Design the plate that closes the top of a vacuum gauge and steadies its connector hood. Positions are (x, y) from the centre, in mm.

- Cover: bored 75, with a recess 77.3 across and 1 deep. The plate holds it down.
- Columns: 5 mm hexagons with M3 threads, under the plate at (16.5, ±29) and (-20.5, ±16.65). The second pair continues above it to the hood's roof, 17 up.
- Hood: two tenons, 0.8 thick and 5 long along y, at (-31.6, ±12.5). They reach 1.8 below the plate's top face and must not show underneath.
- Trimmer guides: 4 mm, at x = -10, -1 and 8, y = -26.
- Light pipe: 3 mm, at (13, 18).
- Cable grommet: needs a 20 x 11 slot at (-22.3, 0), long side along y.

The cable may be tugged with 100 N towards -x, 9 above the plate. People push the hood's top with 150 N sideways. Yearly need: 1,500, for rooms at 10 to 40 °C.

Everything this plate does can be cut into a flat sheet, so it is laser cut from 2 mm aluminium 5052-H32, with no mould or bending. The 2 mm thickness hides the tenons, which reach in 1.8 mm.

At 76.8 mm across, it drops into the cover's recess with 0.25 mm of play a side and overlaps the 75 mm bore by 0.9 mm, which keeps the cover down.

The plate ties the four columns together, so they share a 150 N push at about 38 N each. Their holes are 3.4 mm, which leaves a 0.8 mm seat on the 5 mm hexagons.

The hood is held at its roof and its foot. Of a 100 N tug, the tenons take about 100 × 8 / 18 = 44 N, or 22 N each. On 5 x 1.8 mm that is 2.5 MPa. Their slots are 5.6 x 1.8 mm: close to the sheet's thickness in width, which cuts cleanly. Guides and light pipe have 0.2 mm of play in their holes.

The part in build123d (millimetres):

```python
"""Top plate."""

from build123d import *

M3_CLEAR = 3.4
PLATE_T = 2
PLATE_D = 76.8
PLATE_SCREWS = [(16.5, -29), (16.5, 29)]
GROMMET_HOLE = 11
JACK_PITCH = 33.3
HOOD_X = -23
HOOD_W = 18
HOOD_T = 0.8
TENON_W = 5
TENON_PITCH = 25
TENON_PLAY = 0.3
MORTISE_W = 1.8
TENONS = [(HOOD_X - (HOOD_W - HOOD_T) / 2, side * TENON_PITCH / 2) for side in (-1, 1)]
HOOD_SCREWS = [(-20.5, side * JACK_PITCH / 2) for side in (-1, 1)]
COLUMNS = PLATE_SCREWS + HOOD_SCREWS
TRIMMERS, TRIMMER_HOLE = [(x, -26) for x in (-10, -1, 8)], 4.2  # zero, span, linearity
LAMP_AT = (13, 18)
LAMP_HOLE = 3.2
CABLE_AT, CABLE_SPAN = (-22.3, 0), 9  # the oval grommet passes the plug lead's housing, 13.8 x 4.5

with BuildPart() as plate:
    with BuildSketch():
        Circle(PLATE_D / 2)
        with Locations(COLUMNS):
            Circle(M3_CLEAR / 2, mode=Mode.SUBTRACT)
        with Locations(TRIMMERS):
            Circle(TRIMMER_HOLE / 2, mode=Mode.SUBTRACT)
        with Locations(LAMP_AT):
            Circle(LAMP_HOLE / 2, mode=Mode.SUBTRACT)
        with Locations(CABLE_AT):
            SlotCenterToCenter(CABLE_SPAN, GROMMET_HOLE, 90, mode=Mode.SUBTRACT)
        with Locations([(x - HOOD_T / 2 - TENON_PLAY, y) for x, y in TENONS]):
            Rectangle(MORTISE_W, TENON_W + 2 * TENON_PLAY, align=(Align.MIN, Align.CENTER), mode=Mode.SUBTRACT)
    extrude(amount=PLATE_T)

result = plate.part
```
